- Holds a work lamp on the side of a robot's column and aims it up at hanging fruit.
- Datum: a point on the column's flat side; heights run up from it. The column ends at +93 mm and is 54 mm deep. Its top edge is rounded by 8 mm, so the flat side ends at +85 mm.
- The column has M4 threads at +84 and −35 mm, and a 7 mm cable hole at −16 mm, all on one vertical line.
- The lamp's back must lie 29 mm out at datum height and look 13° upward.
- The lamp is 150 × 48 mm and weighs 105 g. Its screw holes lie 68 mm either side of its middle, and a cable stub 8 mm thick stands 7 mm out of its back.
- The cable must stay hidden.
- Humid greenhouse, with gentle starts and stops.
- Quantity: 10 a year.

A sloping face, a hollow for the cable and a flat foot would take several set-ups to mill. At ten a year, powder-printed PA12 makes them in one piece without tooling, and paint finishes it.

The body is 44 mm wide, so the lamp's edge covers it. Its hollow leaves 3 mm side walls and a 6 mm floor against the column. The lamp's stub sits inside, and its cable passes straight through a 7 mm hole into the column.

Solid ends remain under the lamp's screws, with 2.3 mm pilot holes for thread-forming screws.

The floor continues upward as a rounded tab to the column's top. The upper M4 screw goes there, clear of the lamp. The lower one sits inside the hollow, so the wedge is screwed on before the lamp covers it. Above +85 mm the tab stands free over the column's rounded edge; the upper screw's axis lies 1 mm below that, and still clamps the tab to the flat.

The model, in FreeCAD:

```python
"""Lamp wedge."""

import FreeCAD as App
import Part
from FreeCAD import Vector

UP = Vector(0, 0, 1)
RIGHT = Vector(1, 0, 0)
AHEAD = Vector(0, 1, 0)
SIDES = (-1, 1)
CLEAR = {1.6: 1.8, 2: 2.4, 2.5: 2.9, 3: 3.4, 4: 4.5, 5: 5.5, 6: 6.6, 8: 9}
COLUMN_H = 308
LAMP_L = 150
LAMP_BOLT = 68
WEDGE_H = 215
WEDGE_W = 44
WEDGE_OUT = 29
WEDGE_TILT = 13
WEDGE_FLOOR = 6
WEDGE_HOLES = (84, -35)
WEDGE_CABLE = -16


def rods(starts, d, length, along=UP):
    return [Part.makeCylinder(d / 2, length, p, along) for p in starts]


def prism(points, width):
    """Extrudes an outline in x and z to a width centred on y = 0."""
    corners = [Vector(p.x, -width / 2, p.z) for p in points]
    face = Part.Face(Part.makePolygon(corners + corners[:1]))
    return face.extrude(AHEAD * width)


TILT = App.Rotation(AHEAD, -WEDGE_TILT)
FACE_ALONG = TILT.multVec(UP)
FACE_OUT = TILT.multVec(RIGHT)


def on_face(along, out=0):
    return Vector(WEDGE_OUT, 0, 0) + FACE_ALONG * along + FACE_OUT * out


def make_lamp_wedge():
    """It lies on the column's side at x = 0, and tips the lamp up toward the fruit."""
    low, top, end = WEDGE_HOLES[1] - 49, COLUMN_H - WEDGE_H, LAMP_L / 2 + 1
    body = prism([Vector(0, 0, low), on_face(-end), on_face(end), Vector(0, 0, on_face(end).z)], WEDGE_W)

    plate = Part.makeBox(WEDGE_FLOOR, WEDGE_W, top, Vector(0, -WEDGE_W / 2, 0))
    corners = [
        e for e in plate.Edges
        if abs(e.CenterOfMass.z - top) < 0.01 and abs(abs(e.CenterOfMass.y) - WEDGE_W / 2) < 0.01
    ]
    plate = plate.makeFillet(14, corners)
    wedge = body.fuse(plate).removeSplitter()

    pocket = prism(
        [Vector(WEDGE_FLOOR, 0, -64), on_face(-58, 1), on_face(56, 1), Vector(WEDGE_FLOOR, 0, 54)],
        WEDGE_W - 6,
    )
    wedge = wedge.cut(pocket)

    holes = rods([Vector(0, 0, z) for z in WEDGE_HOLES], CLEAR[4], WEDGE_FLOOR, RIGHT)
    holes += rods([Vector(0, 0, WEDGE_CABLE)], 7, WEDGE_FLOOR, RIGHT)
    holes += rods([on_face(s * LAMP_BOLT) for s in SIDES], 2.3, 10, FACE_OUT * -1)
    for hole in holes:
        wedge = wedge.cut(hole)
    return wedge.removeSplitter()


result = make_lamp_wedge()
Part.show(result)
```
